The wire feeder on our welding robot needs a lid that opens without loose parts, since it is serviced overhead.

The case is 330 mm long, 196 mm wide and 188 mm high at its end walls. Its side walls stop at 150 mm, so the lid closes the gaps above them. Heights are from the case's underside, lengths from its middle. The feeder hangs upside down on the robot, so "up", "above" and "under" are meant here as if it stood on that underside.

- Outer side: two friction hinges of 0.8 N·m, at ±80 mm, with the pin line 151 mm up. Each upper leaf has two M4 screws, 22 mm apart and 13 mm above the pin.
- Inner side: two M4 thumb screws at ±80 mm, 138 mm up. They must stay in the case.

The operator has to see the feed rolls, which lie under the middle, with the lid shut. It opens by 180° and should stay where it is left. On the robot it faces down, at 53° to the level, so its own weight pulls it open. Spatter and dust fly up at it. 100 a year.

The lid is a U of 2 mm 5052 sheet, laser-cut and bent twice at a 4 mm radius. This alloy bends without cracking, and the light lid suits the hinges. With its pane it weighs about 0.52 kg, and its centre is some 117 mm from the pin. That is 0.6 N·m with the pin level, and 0.36 N·m at the slope at which it hangs, against 1.6 N·m from both hinges.

It is 336 mm long, 3 mm past the case at each end. The outer leg is flush with the case's side, so the hinge leaves lie flat across the joint. The inner leg laps over the case's side wall and keeps dust out.

That leg has two 5 mm slots, open at the bottom. The thumb screws are only slackened, and the lid lifts off them.

On the hinge side, four 5.4 mm holes take clinch nuts, as 2 mm of aluminium is too thin for M4 threads. A 90 x 60 mm opening takes a smoked acrylic pane, glued from below. One pair of rolls lies mostly under it, and the other is seen at a slant.

CAD program (build123d, mm):

```python
"""Feeder lid. Z = 0 is the underside of its top, 191 mm above the case's underside; X and Y start at the case's middle, and the hinges are on the -Y side."""

import math
from collections import namedtuple
from build123d import *

def corners(*points):
    """The circles (u, v, r) that round the corners (u, v, r) of a counter-clockwise polygon; r is negative in a hollow corner."""
    circles = []
    for before, here, after in zip(points[-1:] + points[:-1], points, points[1:] + points[:1]):
        a, b = (Vector(before[:2]) - Vector(here[:2])).normalized(), (Vector(after[:2]) - Vector(here[:2])).normalized()
        radius = here[2] if len(here) > 2 else 0
        centre = Vector(here[:2]) + (a + b).normalized() * radius / math.sin(math.radians(a.get_angle(b)) / 2)
        circles.append((centre.X, centre.Y, math.copysign(radius, b.cross(a).Z)))
    return circles


def belt(circles, inset=0):
    """The face inside a belt that is laid counter-clockwise round circles (u, v, r), and hollow round those with a negative r."""
    circles = [(Vector(u, v), r - inset) for u, v, r in circles]
    spans = []
    for (a, ra), (b, rb) in zip(circles, circles[1:] + circles[:1]):
        out = (b - a).normalized().rotate(Axis.Z, -math.degrees(math.acos((ra - rb) / (b - a).length)))
        spans.append((a + out * ra, b + out * rb, out.rotate(Axis.Z, 90)))
    edges = []
    for (start, end, way), (following, _, _) in zip(spans, spans[1:] + spans[:1]):
        if (end - start).length > 1e-6:
            edges.append(Edge.make_line(start, end))
        if (following - end).length > 1e-6:
            edges.append(Edge.make_tangent_arc(end, way, following))
    return Face(Wire(edges))


def outline(*points):
    return belt(corners(*points))


def oblong(u0, u1, v0, v1, r=0):
    return corners((u0, v0, r), (u1, v0, r), (u1, v1, r), (u0, v1, r))


def prism(face, plane, low, high):
    return Solid.extrude(plane.offset(low) * face, plane.z_dir * (high - low))


def rod(d, low, high, plane=Plane.XY, at=(0, 0)):
    return Solid.make_cylinder(d / 2, high - low, Plane(plane.from_local_coords((*at, low)), plane.x_dir, plane.z_dir))


def turned(profile, plane=Plane.XY):
    """The solid of revolution of a counter-clockwise profile of (radius, height) or (radius, height, corner radius)."""
    return plane.location * Solid.revolve(Plane.XZ * outline(*profile), 360, Axis.Z)


def pad(circles, plane, low, high):
    return prism(belt(circles), plane, low, high)


Seat = namedtuple("Seat", "name plane d top floor cored fit spots", defaults=(0, False, ((0, 0),)))  # a round recess or facing; a fit has a lead-in
Flat = namedtuple("Flat", "name plane circles top floor")  # a recess or facing inside a belt
Holes = namedtuple("Holes", "name plane spots d top floor kind fine", defaults=("drill", 0))  # drill, ream, tap or tap through; fine: a pitch that isn't the coarse one
PITCH = {3: 0.5, 4: 0.7, 5: 0.8, 6: 1, 8: 1.25, 10: 1.5, 12: 1.75, 16: 2, 20: 2.5}
TAP_DRILL = {3: 2.5, 4: 3.3, 5: 4.2, 6: 5, 8: 6.8, 10: 8.5, 12: 10.2, 16: 14, 20: 17.5}
LEAD_IN = 0.8
RUN_OUT = 3  # pitches drilled past a blind thread


def pitch_of(holes):
    return holes.fine or PITCH[holes.d]


def tap_drill(holes):
    return holes.d - holes.fine if holes.fine else TAP_DRILL[holes.d]


def removed(features):
    """The solids that these features take away."""
    solids = []
    for f in features:
        if isinstance(f, Flat):
            solids.append(pad(f.circles, f.plane, f.floor, f.top))
            continue
        for spot in f.spots:
            r, at = f.d / 2, Plane(f.plane.from_local_coords((*spot, 0)), f.plane.x_dir, f.plane.z_dir)
            if isinstance(f, Seat) and f.fit:
                solids.append(turned([(0, f.floor), (r, f.floor), (r, f.top - LEAD_IN), (r + LEAD_IN, f.top), (0, f.top)], at))
            elif isinstance(f, Holes) and f.kind == "tap":
                core, end = tap_drill(f) / 2, f.floor - RUN_OUT * pitch_of(f)
                solids.append(turned([(0, end), (core, end), (core, f.floor), (r, f.floor), (r, f.top), (0, f.top)], at))
            else:
                solids.append(rod(f.d, f.floor, f.top, at))
    return solids


def machine(features):
    """Cuts the features from the part that is being built."""
    for group in ([f for f in features if not isinstance(f, Holes)], [f for f in features if isinstance(f, Holes)]):
        if group:
            add(removed(group), mode=Mode.SUBTRACT)


Sheet = namedtuple("Sheet", "t circles holes windows tapped bends reamed", defaults=((), (), (), (), ()))  # holes, reamed: (u, v, d); windows: belts; tapped: (u, v, thread)
Bend = namedtuple("Bend", "at way angle radius")  # a point on the bend line, the way to the flange, degrees upward


def k_factor(radius, t):
    return 0.38 if radius <= t else 0.43


def allowance(angle, radius, t):
    return math.radians(abs(angle)) * (radius + k_factor(radius, t) * t)


def deduction(angle, radius, t):
    """What each of a bend's two legs, measured to the outside corner, loses in the flat."""
    return (radius + t) * math.tan(math.radians(abs(angle)) / 2) - allowance(angle, radius, t) / 2


def flat_pattern(sheet):
    holes = [*sheet.holes, *sheet.tapped, *sheet.reamed]
    return Face(belt(sheet.circles).outer_wire(), [*(Wire.make_circle(d / 2, Plane((u, v, 0))) for u, v, d in holes), *(belt(w).outer_wire() for w in sheet.windows)])


def hinge(bend, t):
    """Where a bend starts and ends in the flat, the axis it is wrapped round, and the move that it gives its flange."""
    way, length = Vector(bend.way), allowance(bend.angle, bend.radius, t)
    start = Vector(bend.at) - way * length / 2
    axis = Axis(start + Vector(0, 0, t + bend.radius if bend.angle > 0 else -bend.radius), way.cross(Vector(0, 0, math.copysign(1, bend.angle))))
    return start, start + way * length, axis, Location(axis.position) * Location((0, 0, 0), axis.direction, abs(bend.angle)) * Location(-axis.position - way * length)


def beyond(bend, point):
    return (Vector(point) - Vector(bend.at)).dot(Vector(bend.way)) > 0


def folded(face, t, bends):
    if not bends:
        return [Solid.extrude(f, (0, 0, t)) for f in face.faces()]
    bend, *later = bends
    start, end, axis, move = hinge(bend, t)
    base, flange = (Compound(ShapeList([face]).faces()).split(Plane(p, z_dir=bend.way), keep) for p, keep in ((start, Keep.BOTTOM), (end, Keep.TOP)))
    base, flange = (Compound(part) if isinstance(part, list) else part for part in (base, flange))
    roots = [e for e in flange.edges() if all(abs((p - end).dot(Vector(bend.way))) < 1e-6 for p in (e @ 0, e @ 1))]
    curved = [Solid.revolve(Face.extrude(e.translate(start - end), (0, 0, t)), abs(bend.angle), axis) for e in roots]
    return [*folded(base, t, [b for b in later if not beyond(bend, b.at)]), *curved, *(move * s for s in folded(flange, t, [b for b in later if beyond(bend, b.at)]))]


def sheet_part(sheet, features=()):
    with BuildPart() as part:
        add(folded(flat_pattern(sheet), sheet.t, list(sheet.bends)))
        machine(features)
    return part.part


EDGE_BREAK = 0.3  # on thin sheet a tenth of its thickness


def is_square(edge, faces):
    normals = [face.normal_at(edge @ 0.5) for face in faces if edge in face.edges()]
    return normals[0].get_angle(normals[-1]) > 45


CLINCH_HOLE = 5.4  # for M4
CASE_T = 2
FEEDER_L, FEEDER_W, FEEDER_H = 330, 196, 188
CASE_SIDE = 150
LID_SPOTS, LID_SCREW_Z = (-80, 80), 138  # along the case: the hinges on its outer side, and the thumb screws on its inner side
HINGE_Z = CASE_SIDE + 1
HINGE_SPOTS = [(-11, 13), (11, 13)]  # a leaf's screws: along the pin, and from it
LID_V, LID_R, LID_TOP = (-FEEDER_W / 2, FEEDER_W / 2 + CASE_T), 4, FEEDER_H + 3  # flush with the outer side, and lapped over the inner side
LID_LOSS = deduction(90, LID_R, CASE_T)
WINDOW = (-25, 65, -55, 5)


def on_lid_leg(way, u, z):
    return (u, LID_V[way > 0] + way * (LID_TOP + CASE_T - z - 2 * LID_LOSS))


def lid_blank():
    """The inner leg is slotted for the thumb screws, which are only slackened and stay in the case."""
    half, (_, outer), (_, inner), (_, screw) = FEEDER_L / 2 + 3, on_lid_leg(-1, 0, HINGE_Z + 1), on_lid_leg(1, 0, LID_SCREW_Z - 8), on_lid_leg(1, 0, LID_SCREW_Z + 4)
    slots = [point for u in LID_SPOTS[::-1] for point in ((u + 2.5, inner, 1), (u + 2.5, screw, 2), (u - 2.5, screw, 2), (u - 2.5, inner, 1))]
    return corners((-half, outer, 6), (half, outer, 6), (half, inner, 6), *slots, (-half, inner, 6))


FEEDER_LID = Sheet(CASE_T, lid_blank(), [(*on_lid_leg(-1, u + du, HINGE_Z + dz), CLINCH_HOLE) for u in LID_SPOTS for du, dz in HINGE_SPOTS], [oblong(*WINDOW, 4)], (),
                   [Bend((0, v - way * LID_LOSS), (0, way), -90, LID_R) for way, v in zip((-1, 1), LID_V)])
sheet = FEEDER_LID
features = ()

with BuildPart() as plate:
    add(sheet_part(sheet, features))
    long_edges = [edge for edge in plate.edges() if edge.length > sheet.t + 1 and not (edge.is_closed and edge.radius < 11)]
    chamfer([edge for edge in long_edges if is_square(edge, plate.faces())], min(EDGE_BREAK, sheet.t / 10))

result = plate.part
```
